- Front shell of a hand-held valved coupling; 100,000 a year. Datum: mouth plane y=0, rearward on the flow axis; z up. Sizes in mm.
- Male insert: nose ø5.3, shoulder ø7.3; its collar lands on y=0.
- Two O-rings 5×1 round the nose, y=6.5–9.7, spacer ø6.8 between. Retaining plate: y=5.5–6.5, bottom radius 4.6, dropped in from above.
- Valve sleeve: nose ø5.3; flange ø6.6 stops at y=10.5 under 7 N. Spring ø6.4 behind.
- Latch plate 9.6×1.9 at y=3.15, moves 1.1 down; barbs 10.3 across catch at z=0. Thumb pad 9.9 wide, y=1–15.7; pin ø1.4 at y=12.5. Spring ø3.8 at y=7.5, seat z=4.3.
- Rear part, glass-filled PP, never reopened: socket ø9.1 at y=17.4–19.3, its last 0.9 a trap for melt, then ø8.7 from y=19.5 to 20.8.
- Latch pulls forward with 31 N.
- Water, ethanol, bleach; vacuum to 1 bar; 0–49 °C.

The shell has to hold round seal bores, a cross slot and a thumb recess in one piece, so it is moulded in PP with 30% glass. The mould parts at the axis, and two slides form the bore and meet at the lip. The retaining plate's slot reaches 4.7 mm below the axis, so a blade from above forms it with the front slide passing through; that slide must draw before the mould opens.

The gland is 7.0 mm across, which squeezes 1 mm cord by 15% on a 5.3 mm nose. Behind it a 0.8 mm lip with a 5.5 mm bore stops the sleeve. The chamber starts at 6.8 mm and widens rearward for draft.

The latch slot is 2.0 mm wide, with about 2.1 mm of wall in front to take the 31 N. It is 9.8 mm long above the axis and 10.6 mm below, and the step makes the shoulders for the barbs. Bulges thicken the flanks beside it.

A guard surrounds the pad. A peg holds the spring, and a boss with a 1.6 mm hole guides the pin.

The rear spigot is 9.4 mm, 0.3 mm over the socket, for an ultrasonic shear weld. An 8.6 mm pilot centres it and keeps melt out of the liquid.

The part in CadQuery (millimetres):

```python
"""Housing."""

from math import atan, cos, radians, sin, sqrt, tan
import cadquery as cq

HEIGHT = 15.5
DRAFT = 0.6
PLAY = 0.2
LEAD_IN = 0.3
PANEL_DEPTH, PANEL_CORNER_R = 0.2, 0.35
HALF_WIDTH, AXIS_HEIGHT = 6.1, 6.4
CHIN_R, CHIN_END, CHIN_STEP = 6.0, 5.2, 0.5
WAIST_Y, WAIST_R, FLARE_R, FLARE_ANGLE = 12.3, 4.4, 11.0, 35
SEAM_Y = 16.9
SWEEP_Y, SWEEP_R, TIP_R = 4.8, 18.0, 3.2
GUARD_TOP, GUARD_CROWN_R, GUARD_WALL, GUARD_LEAN = 7.85, 10.5, 0.8, 1.5
SCOOP_Z, SCOOP_R, CORNER_R = 6.65, 5.5, 0.4
FACE_BLEND, RIM_BLEND, CREST_BLEND, BULGE_BLEND, NECK_BLEND = 0.5, 0.2, 1.5, 1.5, 0.5
BULGE_R, BULGE_HEIGHT, BULGE_TOP, BULGE_FOOT = 1.9, 0.4, 5.2, -3.7
MOUTH_D, FACE_RING_D, FACE_RING_DEPTH = 7.6, 8.7, 0.05
SLOT_Y, SLOT_WIDTH = 3.15, 2.0
SLOT_HALF, SLOT_STEP = 4.9, 0.4  # the slot's narrow upper part and its shoulders
BELLY_PANEL_Y, BELLY_PANEL = 9.0, (6.6, 2.6)
RECESS_FLOOR, BARREL_R, POCKET_Z = 3.0, 4.65, 4.3
SPIGOT_D, SPIGOT_END, PILOT_D, PILOT_END = 9.4, 18.4, 8.6, 20.6
GLAND_DEPTH = 0.85
GLAND_WIDTH = 1.3
NOSE_D = 5.3
RETAINER_Y = 6.0
RETAINER_THICKNESS = 1.0
RETAINER_R = 4.6
SPACER_WIDTH, LIP_WIDTH = 0.6, 0.8
GLAND_D = NOSE_D + 2 * GLAND_DEPTH
GLAND_Y = RETAINER_Y + RETAINER_THICKNESS / 2
SPACER_Y = GLAND_Y + GLAND_WIDTH
LIP_Y = SPACER_Y + SPACER_WIDTH + GLAND_WIDTH
SHOULDER_Y = LIP_Y + LIP_WIDTH
CHAMBER_D = 6.8
LATCH_TRAVEL = 1.1
LATCH_SPRING_Y = 7.5
PAD_SEAT_Z = 7.5
PEG_D = 2.8
PEG_LENGTH = 0.6
GUIDE_Y, GUIDE_PIN_D, GUIDE_BOSS_D, GUIDE_TOP = 12.5, 1.4, 3.2, 6.5
LATCH_SPRING = dict(wire=0.35, outer=3.8, active_coils=2.5, free_length=4.5, fitted_length=round(PAD_SEAT_Z - POCKET_Z, 2))
PAD_FOOT_Z = BARREL_R + LATCH_TRAVEL
SWEEP_CENTRE = cq.Vector(HALF_WIDTH - SWEEP_R, SWEEP_Y)
TIP_CENTRE = cq.Vector(0, SWEEP_Y + sqrt((SWEEP_R - TIP_R) ** 2 - SWEEP_CENTRE.x**2))


def across(y):
    """The plane square to the flow axis at y: its x is X, its y is Z, and it faces the mouth."""
    return cq.Workplane("XZ", origin=(0, y, 0))


def turned(*corners):
    """A solid of revolution about the flow axis, from (diameter, y) corners."""
    return cq.Workplane("XY").polyline([(d / 2, y) for d, y in corners]).close().revolve(360, (0, 0, 0), (0, 1, 0))


def drafted(length):
    """What the draft adds to a diameter over that length."""
    return 2 * length * tan(radians(DRAFT))


def widening(origin, width, thickness, length):
    """A block that the draft widens from its base at the origin; a negative length runs down."""
    growth = drafted(abs(length))
    return (
        cq.Workplane("XY", origin=origin)
        .rect(width, thickness)
        .workplane(offset=length)
        .rect(width + growth, thickness + growth)
        .loft()
    )


def sweep_end(inset=0.0):
    """Where the swept flank of the guard runs into its round tip."""
    meet = TIP_CENTRE + (TIP_CENTRE - SWEEP_CENTRE).normalized() * (TIP_R - inset)
    return meet.x, meet.y


def boat(inset=0.0, front=0.0, corner=0.0):
    """Plan of the guard: straight flanks that sweep in to a round tip."""
    half = HALF_WIDTH - inset
    x, y = sweep_end(inset)
    plan = cq.Workplane("XY").moveTo(corner - half, front).lineTo(half - corner, front)
    if corner:
        plan = plan.tangentArcPoint((half, front + corner), relative=False)
    plan = (
        plan.lineTo(half, SWEEP_Y)
        .tangentArcPoint((x, y), relative=False)
        .tangentArcPoint((-x, y), relative=False)
        .tangentArcPoint((-half, SWEEP_Y), relative=False)
        .lineTo(-half, front + corner)
    )
    if corner:
        plan = plan.tangentArcPoint((corner - half, front), relative=False)
    return plan.close()


def sunk_panel(skin, y, size):
    """What a label panel takes out of the underside of a round body."""
    return (
        cq.Workplane("XY", origin=(0, y, -AXIS_HEIGHT / 3))
        .rect(*size)
        .extrude(-AXIS_HEIGHT)
        .edges("|Z")
        .fillet(PANEL_CORNER_R)
        .cut(skin.translate((0, 0, PANEL_DEPTH)))
    )


def housing_bore():
    """Mouth, seal gland, the lip that stops the sleeve, and the valve chamber."""
    lip_d = NOSE_D + PLAY
    return turned((0, 0), (FACE_RING_D, 0), (FACE_RING_D, FACE_RING_DEPTH), (MOUTH_D, FACE_RING_DEPTH), (MOUTH_D - drafted(GLAND_Y), GLAND_Y),
                  (GLAND_D + LEAD_IN, GLAND_Y), (GLAND_D, GLAND_Y + LEAD_IN), (GLAND_D, LIP_Y), (lip_d, LIP_Y), (lip_d, SHOULDER_Y - LEAD_IN),
                  (lip_d + LEAD_IN, SHOULDER_Y), (CHAMBER_D, SHOULDER_Y), (CHAMBER_D + drafted(PILOT_END - SHOULDER_Y), PILOT_END), (0, PILOT_END))


def retainer_blank(play, top):
    """The seal retainer's round-bottomed wedge or, with play, its slot in the housing; both have the same floor."""
    radius, floor = RETAINER_R + play, -RETAINER_R - PLAY / 2
    wedge = widening((0, RETAINER_Y, floor), 2 * HALF_WIDTH, RETAINER_THICKNESS + play - drafted(radius), top - floor)
    return wedge.intersect(across(0).center(0, floor + HEIGHT / 2).slot2D(HEIGHT, 2 * radius, 90).extrude(-LIP_Y))


belly = (
    cq.Workplane("XY")
    .moveTo(0, 0)
    .lineTo(HALF_WIDTH, 0)
    .lineTo(HALF_WIDTH, SWEEP_Y)
    .tangentArcPoint(sweep_end(), relative=False)
    .tangentArcPoint((0, TIP_CENTRE.y + TIP_R), relative=False)
    .close()
    .revolve(180, (0, 0, 0), (0, 1, 0))
)

# The chin's end steps in at 1:2, with a rounded corner
ease = 2 * CHIN_STEP * tan(atan(1 / 2) / 2)
chin = (
    cq.Workplane("XY")
    .moveTo(0, 0)
    .lineTo(CHIN_R, 0)
    .lineTo(CHIN_R, CHIN_END - ease)
    .tangentArcPoint((CHIN_R - ease / sqrt(5), CHIN_END + 2 * ease / sqrt(5)), relative=False)
    .lineTo(CHIN_R - CHIN_STEP, CHIN_END + 2 * CHIN_STEP)
    .lineTo(0, CHIN_END + 2 * CHIN_STEP)
    .close()
    .revolve(180, (0, 0, 0), (0, 1, 0))
)

flare_x = WAIST_R + FLARE_R * (1 - cos(radians(FLARE_ANGLE)))
flare_y = WAIST_Y + FLARE_R * sin(radians(FLARE_ANGLE))
neck = (
    cq.Workplane("XY")
    .moveTo(0, GLAND_Y)
    .lineTo(WAIST_R, GLAND_Y)
    .lineTo(WAIST_R, WAIST_Y)
    .tangentArcPoint((flare_x, flare_y), relative=False)
    .lineTo(0, flare_y)
    .close()
    .revolve(360, (0, 0, 0), (0, 1, 0))
)

side_length = BULGE_TOP - BULGE_R
bulge = (
    cq.Workplane("YZ")
    .moveTo(0, BULGE_FOOT)
    .spline([(BULGE_R, 0)], tangents=[(1, 1), (0, 1)], includeCurrent=True)
    .lineTo(BULGE_R - side_length * sin(radians(GUARD_LEAN)), side_length * cos(radians(GUARD_LEAN)))
    .tangentArcPoint((0, BULGE_TOP), relative=False)
    .close()
    .revolve(360, (0, 0, 0), (0, 1, 0))
)

recess = (
    boat(GUARD_WALL + PLAY / 2, GUARD_WALL, CORNER_R)
    .extrude(GUARD_TOP + 1 - RECESS_FLOOR, taper=DRAFT)
    .mirror("XY", (0, 0, (GUARD_TOP + 1) / 2))
    # The barrel falls away behind the guide, so that the pad's tail never lands first
    .cut(turned((0, 0), (2 * BARREL_R, 0), (2 * BARREL_R, GUIDE_Y), (2 * POCKET_Z, GUIDE_Y + GUIDE_BOSS_D), (2 * POCKET_Z, SEAM_Y), (0, SEAM_Y)))
)


def near(body, edge, gap=0.01):
    """Whether the middle of the edge lies on the body, or within the gap of it."""
    return body.val().distance(cq.Vertex.makeVertex(*edge.positionAt(0.5).toTuple())) < gap


def inside(edge):
    return near(recess, edge, RIM_BLEND / 2)


def blended(body, addition, radius):
    """Both bodies in one, with a fillet where they meet outside the recess."""
    return (
        body.union(addition)
        .edges()
        .filter(lambda e: near(body, e) and near(addition, e) and not inside(e))
        .fillet(radius)
    )


# Guard round the pad, with an arched top and a scoop over the mouth
housing = (
    boat(front=-1)
    .extrude(GUARD_TOP + 1, taper=GUARD_LEAN)
    .intersect(across(0).center(0, GUARD_TOP - GUARD_CROWN_R).circle(GUARD_CROWN_R).extrude(-SEAM_Y))
    .cut(recess)
    .cut(across(0).center(0, SCOOP_Z + SCOOP_R).circle(SCOOP_R).extrude(-SLOT_Y))
    .edges("|Y")
    .edges(">Z")
    .fillet(CREST_BLEND)
)

# Belly and chin, and the blends round face and rim
housing = housing.union(belly).union(chin.translate((0, 0, CHIN_R - AXIS_HEIGHT)))
crown = cq.selectors.NearestToPointSelector((0, SEAM_Y / 2, GUARD_TOP))
rim = housing.faces(crown).edges().filter(lambda e: e.Length() > SCOOP_R / 2 and not inside(e))
housing = housing.faces("<Y").edges().add(rim).fillet(FACE_BLEND)
housing = housing.faces(crown).edges().filter(lambda e: e.Length() > SCOOP_R / 2 and inside(e)).fillet(RIM_BLEND)

# Bulges that thicken the flanks beside the slot, and the neck
for side in (1, -1):
    flank_bulge = bulge.rotate((0, 0, 0), (0, 0, 1), side * 90).translate((side * (HALF_WIDTH + BULGE_HEIGHT - BULGE_R), SLOT_Y, 0))
    housing = blended(housing, flank_bulge, BULGE_BLEND)
housing = blended(housing, neck.rotate((0, 0, 0), (0, 1, 0), 90), NECK_BLEND)
housing = housing.cut(recess).cut(across(SEAM_Y).rect(4 * HALF_WIDTH, 4 * HALF_WIDTH).extrude(SEAM_Y - PILOT_END))
for d, end in ((SPIGOT_D, SPIGOT_END), (PILOT_D, PILOT_END)):
    housing = housing.union(across(SEAM_Y).circle(d / 2).extrude(SEAM_Y - end))
housing = housing.cut(sunk_panel(belly, BELLY_PANEL_Y, BELLY_PANEL))

# Latch slot: wider below the axis, which leaves two shoulders for the barbs
for half, depth in ((SLOT_HALF, GUARD_TOP), (SLOT_HALF + SLOT_STEP, -AXIS_HEIGHT - 1)):
    housing = housing.cut(widening((0, SLOT_Y, 0), 2 * half, SLOT_WIDTH, depth))

# Seat and peg for the latch spring, and the boss that guides the pad's rear
spring_seat = (0, LATCH_SPRING_Y, POCKET_Z)
housing = (
    housing.cut(cq.Workplane("XY", origin=spring_seat).circle((LATCH_SPRING["outer"] + PLAY) / 2).extrude(BARREL_R))
    .union(cq.Workplane("XY", origin=spring_seat).circle(PEG_D / 2).extrude(PEG_LENGTH))
    .union(cq.Workplane("XY", origin=(0, GUIDE_Y, RECESS_FLOOR)).circle(GUIDE_BOSS_D / 2).extrude(GUIDE_TOP - RECESS_FLOOR))
    .copyWorkplane(cq.Workplane("XY", origin=(0, GUIDE_Y, GUIDE_TOP)))
    .cskHole(GUIDE_PIN_D + PLAY, GUIDE_PIN_D + PLAY + LEAD_IN, 82, depth=GUIDE_TOP - POCKET_Z)
    .cut(retainer_blank(PLAY / 2, PAD_FOOT_Z))
    .cut(housing_bore())
)

result = housing
```
